In the welded frame of a pallet truck, each leg has two upright side plates 126.6 mm apart, and the outer one ends just behind the drive wheel. This part joins the two plates there, standing on the frame's deck, and passes up to 6 kN of vertical force between them when the truck is fully loaded. The rear foot of a sheet wheel guard rests on it, 102.3 mm above the deck, with M4 screws 19 and 51 mm outboard of the leg's middle. The guard's wall is 8.9 mm ahead of that screw line, and a cable window opens 7.2 mm behind it. The truck works indoors. We build 400 of these a year.

A plain upright plate does both jobs. Standing on edge it is very stiff against the vertical force: as a beam fixed at both ends it sees 6 kN × 63 mm = 378 N m, and a section 102.3 high and 9.53 thick has 16,600 mm³, so the stress is 23 MPa.

Strength would allow thinner plate, but the guard's M4 threads go into the top edge. At 9.53 mm they keep 2.8 mm of steel on each side, and the plate still stands 4 mm behind the guard's wall and 2.5 mm clear of the cable window.

It is S355 like the plates around it, laser-cut to 126.6 by 102.3, tapped 10 mm deep at two places, and welded in.

The part in build123d (millimetres):

```python
"""Cross rib. Its x points outward and its y upward; y = 0 is the deck, and x = 0 the leg's middle."""

from build123d import *

SIDES = (-1, 1)  # left, right
Y = Vector(0, 1, 0)
Z = Vector(0, 0, 1)
HIGH = (Align.CENTER, Align.CENTER, Align.MAX)
CUT = Mode.SUBTRACT
PLATE = 9.53
BAR = 12.7
PITCH = {3: 0.5, 4: 0.7, 5: 0.8, 6: 1, 8: 1.25, 18: 1}  # coarse, but for M18 x 1
FORK_X = 248
BASE_Z = 25
DECK = BASE_Z + BAR
LEG_W = 152
LEG_IN = LEG_W / 2 - BAR  # half the clear width of a leg
RIB_Y, RIB_TOP = 550, 140
AXLE_Y = 440
GUARD_X = 283
GUARD_Y = (AXLE_Y - 124, RIB_Y - 6)
GUARD_SCREWS_W = 32


def on(point, z_dir=Z, x_dir=None):
    """A place at the point whose z axis is z_dir."""
    return (Plane(point, x_dir, z_dir) if x_dir else Plane(point, z_dir=z_dir)).location


def drilled(d, depth, places):
    with Locations(*places):
        Cylinder(d / 2, depth, align=HIGH, mode=CUT)


def tapped(d, depth, places):
    """A blind thread, with its core hole two pitches deeper."""
    drilled(d, depth, places)
    drilled(d - PITCH[d], depth + 2 * PITCH[d], places)


def guard_screws(end, middles=(-GUARD_X, GUARD_X)):
    """In a wheel guard's front foot (0), which stands on the base plate, or its rear foot (1), on a cross rib."""
    return [(x + s * GUARD_SCREWS_W / 2, (GUARD_Y[0] - 12, RIB_Y + PLATE / 2)[end]) for x in middles for s in SIDES]


with BuildPart() as rib:
    Box(2 * LEG_IN, RIB_TOP - DECK, PLATE, align=(Align.CENTER, Align.MIN, Align.MIN))
    tapped(4, 10, [on((x, RIB_TOP - DECK, PLATE / 2), Y) for x, _ in guard_screws(1, [GUARD_X - FORK_X])])

result = rib.part
```
